This base shell of a bench-top tube spinner carries drive, lid and electrics; 20,000 are needed a year, and it must keep drips from the motor. From the spin axis at bench level, the lid's 3 mm pin lies 63.4 mm behind and 58 mm up, its knuckles fill 11.3 to 28.2 mm either side of the middle, its rim seats 39 mm up at the nose and runs 54 mm up at the hinge, and its 10 mm wide catch bead peaks 84.3 mm ahead and 40.8 mm up, to be freed by a thumb (15 N at most) 20 times a day. The drive's four screws stand on 32 x 55 mm, 44 mm up, round a 27.7 mm motor that rises to 60 mm under a 68 mm wide cone standing 56 mm up; a board hangs at 28 mm, and the back takes a rocker (19.2 x 13 mm) and an 8 mm socket bush. The lid also sends a 2.6 x 5.8 mm finger down through its seat to a switch on the board, 80.6 mm ahead and 24.1 mm to the right as seen from behind, turned 26° to follow the wall; a coil spring 5.1 mm across, round the pin in the middle, lifts the lid. Two screws, 21.5 mm ahead and behind, hold the cone. Four more hold a bottom plate whose top lies 8.5 mm up: two 46 mm ahead and 39 mm to either side, two 43 mm behind and 38 mm to either side.

So many interfaces in one shell call for an injection moulding. ABS suits it: tough, and springy enough for a moulded-in latch. Walls are 2 mm. The deck lies 56 mm up to carry the cone, with a 2.5 mm kerb round the motor opening to hold back drips. Drafted, cored posts run down from the deck to the 44 and 28 mm levels, so screws cut their own threads.

The latch is an arm 14 mm wide and at most 1.55 mm thick, hung between two 1.7 mm slots, with a thumb tab and a pointed ridge. The ridge overlaps the bead by 0.95 mm. Wall and deck round the arm are thinned to 1.15 mm so that they share the bending; the arm is still the part's wearing place.

Three knuckles, bored 3.1 mm, leave 0.3 mm beside each lid knuckle. The back panel is sunk, so rocker and socket sit on a flat face.

The model, in build123d:

```python
"""Housing."""

import math
from functools import cache
from build123d import *

plan = [(-92.5, 0), (-90.5, 17), (-81.5, 35), (-66, 50.5), (-44, 60), (-22, 64), (-2, 65), (18, 63.5), (37, 60), (52, 55.5), (61.5, 49), (64.5, 33), (65, 16), (65, 0)]
crown = 109
nose_form, tail_form, side_form = (0.08, 2.7), (0.21, 7), (0.05, 3.7)  # lean, and fullness of the dome
band_rise, band_half, band_draft, band_blend = 1.5, 36, 2, 1.2
wall = 2
lid_gap = 0.5
draft = 1
skirt_z, ledge_z, tail_z, deck_z = 5.5, 39, 54, 56
seam = [(-76, ledge_z), (-50, 36.5), (-27, 37.5), (2, 53.5), (24, 48.5), (50, tail_z)]  # dip, arch, rise to the hinge
ceiling_z = deck_z - wall
hinge_x = 63.4
hinge_z = 58
knuckle_r = 3.7
knuckles = (11, 28.5, 38)
web_t = 1.6
shelf_x, shelf_z, knuckle_foot_z = 61, 47, 51.5
pin_bore = 3.1
heel_y = 18.5
wire_d = 0.9
coil_r = 2.1
coil_count = 13
coil_pitch = 0.95
pocket_r = 2.8
pocket_half = 7.2
arm_half, arm_t, slot_w, arm_root_z, notch_z = 7, 1.55, 1.7, 51, 34.9  # the notch's floor stops the tab
flex_t, flex_half, flex_x = 1.15, 19, -63  # wall and deck round the arm are thinned from inside and bend with it
tab_x, tab_z, tab_t, tab_r = -97, 37.6, 2.2, 4.5
catch_z = 41.8
catch_half = 5
catch_angle = 35  # the catch faces fall as steeply as the ridge does when the tab is pressed
finger_at = Location((-81.4, 24.5, 0), -26)
finger_play = 0.3
finger_x = 2.2
finger_root = (2.6, 5.8)
cover_screw_r = 21.5
kerb_r = 24.3
kerb_h = 2.5
kerb_t = 1.3
motor_d = 27.7
plate_t = 1.5
plate_leg_y = 15
plate_w = 18
mount_pitch = (32, 55)
mount_z = 44
mount_boss_d = 8
boss_d, pilot_d, board_z = 6, 2.4, 28
board_posts, bottom_posts = [(-62, 26), (-62, -26), (-46.5, 0)], [(-46, 39), (-46, -39), (43, 38), (43, -38)]
panel = Plane((61, 0, 24), x_dir=(0, 1, 0), z_dir=(1, 0, math.tan(math.radians(draft))))
panel_size = (54, 20)
rocker_y = -13
socket_y = 15
clip_at, clip_gap, clip_depth = (24, -13, 32), 2.8, 4
bottom_z = 6.5
rib_places = (0.12, 0.28, 0.47, 0.53, 0.72, 0.88)  # shares of the way round the skirt
UP = (Align.CENTER, Align.CENTER, Align.MIN)


def outline(z, inset):
    """The closed section of the skin at height z, inset inside it."""
    rise = z / (crown - inset)
    nose, tail, side = -plan[0][0], plan[-1][0], max(y for _, y in plan)
    shrink = lambda size, lean, full: (1 - inset / size) * (1 - lean * rise) * math.sqrt(1 - rise**full)
    half = []
    for x, y in plan:
        length, form = (nose, nose_form) if x < 0 else (tail, tail_form)
        corner = math.hypot(x / length, y / side) ** rise**4  # corners round off toward the crown
        half.append((x * shrink(length, *form) / corner, y * shrink(side, *side_form) / corner, z))
    points = half[::-1] + [(x, -y, z) for x, y, z in half[1:-1]]
    return Wire([Edge.make_spline(points, periodic=True, parameters=list(range(len(points) + 1)))])


def nose_x(z, inset):
    return (outline(z, inset) @ 0.5).X


@cache
def skin(inset):
    top = crown - inset
    return Solid.make_loft([*(outline(top * math.sin(math.radians(a)), inset) for a in (0, 12, 24, 35, 45, 54, 62, 70, 77, 84)), Vertex(0, 0, top)])


@cache
def banded(inset):
    """The skin with the raised band that runs from nose to tail."""
    with BuildPart() as body:
        with BuildSketch(Plane.YZ):
            Trapezoid(2 * (band_half - inset), crown + 5, 90 - band_draft, align=(Align.CENTER, Align.MIN))
        extrude(amount=100, both=True)
        add(skin(inset - band_rise), mode=Mode.INTERSECT)
        add(skin(inset))
        fillet(body.edges().sort_by(SortBy.LENGTH)[-2:], band_blend)
    return body.part


def under_seam(lift=0, floor=-1, gap=0):
    """All that lies under the line where lid and housing meet; gap opens that line behind the nose."""
    line = [(x, z + lift + gap * (k > 0)) for k, (x, z) in enumerate(seam)]
    with BuildPart() as body:
        with BuildSketch(Plane.XZ):
            with BuildLine():
                ThreePointArc(line[:3])
                ThreePointArc(line[2:5])
                Polyline(*line[4:], (130, line[-1][1]), (130, floor), (-130, floor), (-130, line[0][1]), line[0])
            make_face()
            fillet([v for v in vertices() if v.X in (seam[2][0], seam[4][0], seam[5][0])], 8 - lift - gap)
        extrude(amount=100, both=True)
    return body.part


def layer(z0, z1):
    return Solid.make_box(300, 300, z1 - z0, Plane((-150, -150, z0)))


def deck(inset, z0, z1):
    with BuildPart() as body:
        add(skin(inset) & layer(z0, z1))
        fillet(body.faces().sort_by(Axis.Z)[-1].edges(), 1)
    return body.part


def latch_window(z0, z1, half):
    return Solid.make_box(50, 2 * half, z1 - z0, Plane((-120, -half, z0)))


deck_inset = wall + lid_gap
arm_x = nose_x(catch_z, deck_inset)
ridge_x = nose_x(catch_z, wall - band_rise) + 0.5
catch_slope = math.tan(math.radians(catch_angle))
hinge_at = Location((hinge_x, 0, hinge_z))
coil_half = coil_count * coil_pitch / 2
mounts = [(sx * mount_pitch[0] / 2, sy * mount_pitch[1] / 2) for sx in (1, -1) for sy in (1, -1)]
cover_screws = [(cover_screw_r, 0), (-cover_screw_r, 0)]


def housing_room():
    """The inside of the housing, less the posts, ribs and back panel that stand in it."""
    with BuildPart() as room:
        add(banded(wall) & under_seam(-wall))
        add(deck(deck_inset + wall, skirt_z, ceiling_z))
        with BuildSketch(Plane.XY.offset(panel.origin.Z - panel_size[1] / 2 - wall)):
            with Locations((panel.origin.X - wall + 0.2, 0)):
                Rectangle(20, panel_size[0] + 2 * wall, align=(Align.MIN, Align.CENTER))
        extrude(amount=45, taper=-draft, mode=Mode.SUBTRACT)
        rim = outline(bottom_z + wall, wall)
        with BuildSketch(Plane.XY.offset(bottom_z + wall)):  # ribs that bear on the bottom plate's edge
            with Locations([Location(((rim @ t).X, (rim @ t).Y), (rim % t).get_signed_angle(Vector(1, 0))) for t in rib_places]):
                Rectangle(1, 5)
        extrude(amount=ceiling_z - bottom_z, taper=-0.6 * draft, mode=Mode.SUBTRACT)
        with BuildSketch(Plane.XY.offset(clip_at[2] - clip_depth)), Locations(clip_at[:2]):  # fork that grips the supply wires
            Rectangle(1.4, 7)
        extrude(amount=deck_z - clip_at[2] + clip_depth, taper=-0.6 * draft, mode=Mode.SUBTRACT)
        with BuildSketch(Plane.YZ.offset(clip_at[0])), Locations(clip_at[1:]):
            Circle(clip_gap / 2)
            Rectangle(clip_gap, clip_depth, align=(Align.CENTER, Align.MAX))
        extrude(amount=1.5, both=True)
        for places, d, z in ((mounts, mount_boss_d, mount_z), (bottom_posts, boss_d, mount_z), (board_posts, boss_d, board_z)):
            with Locations([(x, y, z) for x, y in places]):
                Cone(d / 2, d / 2 + (deck_z - z) / 100, deck_z - z, align=UP, mode=Mode.SUBTRACT)
                Cone(pilot_d / 2 + 0.05, pilot_d / 2 + 0.05 - (deck_z - z) / 100, ceiling_z - z, align=UP)
    return room.part


def spring_pocket():
    """The lid spring's room in the middle knuckle, open to the back, and the slot whose edge its leg bears on."""
    back = shelf_x - hinge_x
    edge = (outline(knuckle_foot_z - 2, wall - band_rise) @ 0).X - hinge_x
    floor = edge - (coil_r + wire_d / 2) * math.sqrt(2)
    with BuildPart() as pocket:
        with BuildSketch(Plane.XZ):
            Circle(pocket_r)
            Polygon((0, knuckle_r), (0, 0), (back, 0), (back, knuckle_foot_z - hinge_z), (40, knuckle_foot_z - hinge_z), (40, knuckle_r), align=None)
        extrude(amount=pocket_half, both=True)
        with BuildSketch(Plane.XZ.offset(-pocket_half)):
            Polygon((edge - 1, floor), (40, floor), (40, 0), (edge - floor - 2, 0), (edge - 1, floor + 1), align=None)
        extrude(amount=2 * (pocket_half - coil_half))
    return hinge_at * pocket.part


def panel_cutouts():
    with BuildSketch() as cutouts:
        with Locations((rocker_y, 0)):
            Rectangle(19.2, 13)  # standard cut-out of a 21 x 15 rocker switch
        with Locations((socket_y, 0)):
            Circle(4.1)  # for the socket's M8 x 1 bush
    return cutouts.sketch


with BuildPart() as housing:
    add(banded(0) & under_seam(floor=skirt_z))
    add(latch_window(notch_z, deck_z, arm_half + slot_w), mode=Mode.SUBTRACT)
    add(deck(deck_inset, notch_z - 2, deck_z))
    # Shelf across the back, which stops the lid's heels, and three knuckles on it
    for half, z in ((knuckles[2], knuckle_foot_z), (heel_y + 4, shelf_z)):
        with BuildSketch(Plane.XZ):
            Polygon((45, z - 0.5), (shelf_x, z), (shelf_x, tail_z), (45, tail_z), align=None)
        extrude(amount=half, both=True)
    for y0, y1 in ((-knuckles[2], -knuckles[1]), (-knuckles[0], knuckles[0]), knuckles[1:]):
        with BuildSketch(Plane.XZ.offset(-y1)):
            with Locations((hinge_x, hinge_z)):
                Circle(knuckle_r)
            Polygon((hinge_x - knuckle_r, hinge_z), (hinge_x - knuckle_r, knuckle_foot_z), (shelf_x, knuckle_foot_z), (hinge_x + 2.3, hinge_z - 2.3), align=None)
            with Locations((hinge_x, hinge_z)):
                Circle(pin_bore / 2, mode=Mode.SUBTRACT)
        extrude(amount=y1 - y0)
    for side in (1, -1):  # a web runs down from each outer knuckle
        with BuildSketch(Plane.XZ.offset(side * (knuckles[2] - web_t / 2))):
            Polygon((hinge_x - 6.5, knuckle_foot_z + 1), (hinge_x - 6, 38), (hinge_x + 1, shelf_z), (hinge_x + 2.3, hinge_z - 2.3), (shelf_x, tail_z), align=None)
        extrude(amount=web_t / 2, both=True)
    add(housing_room(), mode=Mode.SUBTRACT)
    add(spring_pocket(), mode=Mode.SUBTRACT)
    # Latch: tab and pointed catch ridge, on an arm between two slots
    with BuildPart(mode=Mode.PRIVATE) as tab:
        with BuildSketch(Plane((arm_x + wall, 0, tab_z), x_dir=(0, 1, 0), z_dir=(-1, 0, 0))):
            Rectangle(2 * arm_half - 0.1, tab_t)
        extrude(amount=arm_x + wall - tab_x, taper=0.6)
        fillet(tab.faces().sort_by(Axis.X)[0].edges().filter_by(Axis.Z), tab_r)
        fillet([e for e in tab.edges() if e.center().X < arm_x and abs(e.center().Z - tab_z) > 0.5], 0.6)
        with Locations([(tab_x + 2 * k, 0, tab_z + 0.55 + 0.12 * k) for k in (1, 2, 3)]):  # grip lines as steps
            Box(10, 3 * arm_half, tab_t, align=(Align.MAX, Align.CENTER, Align.MIN), mode=Mode.SUBTRACT)
    add(tab.part)
    with BuildSketch(Plane.XZ):
        Polygon((ridge_x, catch_z), (ridge_x + 2, catch_z - 2 * catch_slope), (ridge_x + 3, catch_z + 2.6), align=None)
    extrude(amount=catch_half, both=True)
    with BuildPart(mode=Mode.PRIVATE) as relief:  # the arm's back is flat, so that it is thinnest at the slots
        back = [(nose_x(z, deck_inset + arm_t), z) for z in (notch_z, 46, deck_z)]
        with BuildSketch(Plane.XZ):
            with BuildLine():
                ThreePointArc(back)
                Polyline(back[2], (flex_x, deck_z), (flex_x, notch_z), back[0])
            make_face()
        extrude(amount=flex_half, both=True)
        add(deck(deck_inset + flex_t, notch_z + 1, deck_z - flex_t), mode=Mode.INTERSECT)
    add(relief.part, mode=Mode.SUBTRACT)
    with BuildSketch(Plane.YZ.offset(tab_x)), Locations((0, arm_root_z - slot_w / 2)), GridLocations(2 * arm_half + slot_w, 0, 2, 1):
        Circle(slot_w / 2)
        Rectangle(slot_w, arm_root_z - slot_w / 2 - notch_z, align=(Align.CENTER, Align.MAX))
    extrude(amount=25, mode=Mode.SUBTRACT)
    # Opening for the lid's finger
    with Locations(finger_at * Pos(finger_x - finger_root[0] / 2, 0, ledge_z - wall - 1.5)):
        Box(*(size + 2 * finger_play for size in finger_root), 12, align=UP, mode=Mode.SUBTRACT)
    # Kerb under the motor cover
    with Locations((0, 0, deck_z)):
        Cone(kerb_r + kerb_t, kerb_r + kerb_t - 0.1, kerb_h, align=UP)
        Cone(kerb_r, kerb_r + 0.1, kerb_h, align=UP, mode=Mode.SUBTRACT)
    # Way for the motor, and holes for the cover's screws
    with BuildSketch(Plane.XY.offset(deck_z)):
        Circle(motor_d / 2 + 2)
        RectangleRounded(plate_w + 4, 2 * (plate_leg_y + plate_t + 2), 2)
        with Locations(cover_screws):
            Circle(1.25)
    extrude(amount=-wall, mode=Mode.SUBTRACT)
    # Sunk back panel
    with BuildSketch(panel):
        RectangleRounded(*panel_size, 2)
    extrude(amount=10, taper=-2 * draft, mode=Mode.SUBTRACT)
    with BuildSketch(panel):
        add(panel_cutouts())
    extrude(amount=2 * wall, dir=(-1, 0, 0), mode=Mode.SUBTRACT)

result = housing.part
```
